Inside a floor robot's waste tank, air leaves through an upright filter. Design the hood that keeps spray out of it. Datum is the top of the filter's soft cap, on its axis.
- The cap is 64 mm in diameter and 13 mm deep, with a 27.6 mm air hole in the middle. The hood sits on it and is lifted off by hand.
- 15 L/s of air comes up from below. Keep it under 4 m/s at the entry, so that drops fall back.
- When the water rises, a flat ring float, 61 mm inside and 101 mm outside, comes up to 13 mm below the datum and must shut the entry there. The fan then pulls 15 kPa.
- The tank's lid is 16 mm above the datum. A screw head with its washer hangs 2.65 mm under it, 42 mm from the axis. The hood passes an opening that leaves 52 mm around the axis.
- Dirty water and detergent; 3,000 a year.

A 100 mm bell passes the opening and covers most of the float's width. It is moulded in PP, which resists detergent, with 2 mm walls and the gate at the crown.

Inside the rim the bore is 96 mm. Around the 64 mm cap that leaves 4,020 mm², less about 120 for the ribs, so 15 L/s enters at 3.8 m/s.

Six radial ribs hold the bell. Their lower edges grip the cap with a trace of interference; a step above them rests on its top. That puts the flat rim 12.5 mm below the cap's top, 0.5 mm above the cap's lower edge, where the float arrives. The crown is 12.5 mm above the cap's top, 3.5 mm under the lid and 0.85 mm under its screw head, and leaves 10.5 mm inside for the air to turn into the filter.

With the float shut, 15 kPa on 100 mm presses the bell down with at most 118 N, which the six steps share. Each bears on 6 by 1.45 mm, so that is up to 2.3 MPa on a soft cap, which gives by some tenths of a millimetre. The float must also close on the cap's lower edge, and a rim level with that edge would sink and hold it off there, so that water is drawn up inside the ring. With the rim 0.5 mm higher, the float meets the soft edge first. The gap then left at the rim is 150 mm²; 15 L/s would pass it at 100 m/s and lose 6 kPa, so the suction itself works to close it: the bell sinks, and the float is drawn into the soft edge with up to 60 N. Before the mould is made, the shut-off must be tried at 15 kPa. The ribs thicken toward the crown, so they leave the core. At the top they end 48 mm from the axis, inside the bell's rounded edge; at 49 mm their corners would stick out of it by 0.5 mm.

The part in FreeCAD (millimetres):

```python
"""Separator bell. Keeps spray out of the filter. Its ribs sit on the filter's cap and grip it, and its rim is the float's seat.
z = 0 is the cap's lower edge, where the float arrives, and the rim lies RIM_Z above it; the brief's datum, the top of the cap, is at z = 13.
WELL_TOP, the top of the tube in which the filter hangs, and BELL_Z are heights above the ground on which the robot stands; the cap stands 3 over that tube."""

import math
import FreeCAD as App
import Part
from FreeCAD import Vector

WELL_TOP = 504
CORE_DRAFT = 0.55
FILTER_CAP = (64, 3)
BELL_D = 100
BELL_Z = (494, 519.5)
BELL_T = 2
RIM_Z = 0.5  # the bell sinks into the soft cap under suction, and the float must meet the cap's edge first


def tan(degrees):
    return math.tan(math.radians(degrees))


def taper(wires):
    return Part.makeLoft(wires, True, True)


def turned(profile):
    """Revolves corners (radius, z) about z."""
    points = [Vector(x, 0, z) for x, z in profile]
    face = Part.Face(Part.makePolygon(points + points[:1]))
    return face.revolve(Vector(0, 0, 0), Vector(0, 0, 1), 360)


def round_rim(shape, rim_radius, radius):
    """Rounds the circular edge that has rim_radius."""
    edges = [e for e in shape.Edges if isinstance(e.Curve, Part.Circle) and abs(e.Curve.Radius - rim_radius) < 1e-4]
    return shape.makeFillet(radius, edges)


r, h, t, grip, seat = BELL_D / 2, BELL_Z[1] - BELL_Z[0], BELL_T, FILTER_CAP[0] / 2 - 0.04, WELL_TOP + FILTER_CAP[1] - BELL_Z[0]


def rib(z, inner, outer=r - t / 2):
    y = 0.6 + z * tan(CORE_DRAFT)
    points = [Vector(inner, -y, z), Vector(outer, -y, z), Vector(outer, y, z), Vector(inner, y, z)]
    return Part.makePolygon(points + points[:1])


web = taper([rib(4, grip + 0.1), rib(seat, grip)])
web = web.fuse(taper([rib(seat, grip - 6), rib(h - t / 2, grip - 16, r - t)]))  # ends inside the crown's round
web = web.removeSplitter()

bell = turned([(0, h), (r - 0.4, h), (r, RIM_Z), (r - t, RIM_Z), (r - t - 0.4, h - t), (0, h - t)])
bell = round_rim(bell, r - 0.4, 4)
bell = round_rim(bell, r - t - 0.4, 2)
bell = bell.multiFuse([web.rotated(Vector(0, 0, 0), Vector(0, 0, 1), 60 * i) for i in range(6)])

result = bell.removeSplitter()
Part.show(result)
```
